The load deck of an indoor delivery robot, which also carries the mast for its screen and sensors. Datum: the centre of the robot's outline; x rearward, y to the right.

- Covers a body of 650 x 450 mm with 65 mm corners.
- Rests on four 25 mm spacers, on 464 x 310 mm about x = 26. M10 screws come from above, and crates slide over them.
- Load: 1,000 N anywhere between the spacers.
- Mast foot: 58 x 150 mm and 6 mm thick, centred at x = -295, with M6 x 16 screws on 40 x 132 mm. It must stand square.
- Pushing the robot by its mast puts 75 N m into the foot, lengthwise.
- A cable sleeve with a 30 mm spigot comes up at (-287, 33).
- Every kilogram counts against the robot's mass.
- 120 a year.

A plain plate does the whole job without ribs. As a strip 450 mm wide over the 464 mm between spacers, 12 mm of 6061 sees 1,000 x 464/4 / 10,800 = 11 MPa and sags about 0.5 mm. With the load at one side, midway between two spacers, half that width alone would see 1,000 x 464/4 / 5,400 = 21 MPa and sag about 0.9 mm; 6061-T6 yields only at 240 MPa. The deck weighs 9.3 kg; steel of the same thickness would weigh nearly three times that.

The thickness is used twice more. The M10 heads are countersunk below the crates' path, and the mast's screws find 10 mm of thread in the plate itself. The 75 N m pulls the harder-loaded pair with about 740 N each, so no nuts are needed underneath.

A seat 2 mm deep and 150.4 mm wide, open to the front, sets the mast square before its screws are tightened.

The outline and the 30.5 mm cable hole are routed from plate on a vacuum table. Countersinks and threads follow in a jig. The edges are broken 0.5 mm and the deck is powder coated.

The part in OpenSCAD (millimetres):

```openscad
// Deck.

$fn = 192;

LENGTH = 650;
WIDTH = 450;
CORNER_R = 65;
DECK_T = 12;
DECK_SCREWS = [464, 310];
DECK_SCREWS_X = 26;
SEAM = 0.2;  // play round the mast's foot, on each side
MAST_X = -295;
FOOT_W = 150;
FOOT_D = 58;
FOOT_SUNK = 2;
FOOT_R = 4;
FOOT_SCREWS = [40, 132];
SLEEVE_AT = [-287, 33];
SLEEVE_SPIGOT_D = 30;
SLEEVE_HOLE = SLEEVE_SPIGOT_D + 0.5;
PASS = 11;  // clearance for M10
SUNK_HEAD = 2.24;  // ISO 10642, in thread diameters
EDGE = 0.5;  // lead-in chamfer
SIDES = [-1, 1];
eps = 0.01;

function grid(size, x = 0, y = 0) =
    [for (i = SIDES, j = SIDES) [x + i * size[0] / 2, y + j * size[1] / 2]];

POSTS = grid(DECK_SCREWS, DECK_SCREWS_X);

module holes(places, d) {
    for (p = places)
        translate([p[0], p[1], -eps])
            cylinder(d = d, h = DECK_T + 2 * eps);
}

module countersinks(places, d) {
    head_r = SUNK_HEAD * d / 2;
    holes(places, PASS);
    for (p = places)
        translate([p[0], p[1], DECK_T - head_r])
            cylinder(r1 = 0, r2 = head_r + eps, h = head_r + eps);
}

module rounded(length, width, radius) {
    hull()
        for (p = grid([length - 2 * radius, width - 2 * radius]))
            translate(p)
                circle(radius);
}

module plate() {
    hull() {
        translate([0, 0, EDGE])
            linear_extrude(DECK_T - 2 * EDGE)
                rounded(LENGTH, WIDTH, CORNER_R);
        linear_extrude(DECK_T)
            rounded(LENGTH - 2 * EDGE, WIDTH - 2 * EDGE, CORNER_R - EDGE);
    }
}

// The seat that locates the mast's foot, open to the front.
module deck_notch() {
    length = FOOT_D + 12;
    translate([MAST_X + (FOOT_D - length) / 2 + SEAM, 0, DECK_T - FOOT_SUNK])
        linear_extrude(FOOT_SUNK + eps)
            rounded(length, FOOT_W + 2 * SEAM, FOOT_R + EDGE);
}

difference() {
    plate();
    deck_notch();
    countersinks(POSTS, 10);
    holes(grid(FOOT_SCREWS, MAST_X), 6);
    holes([SLEEVE_AT], SLEEVE_HOLE);
}
```
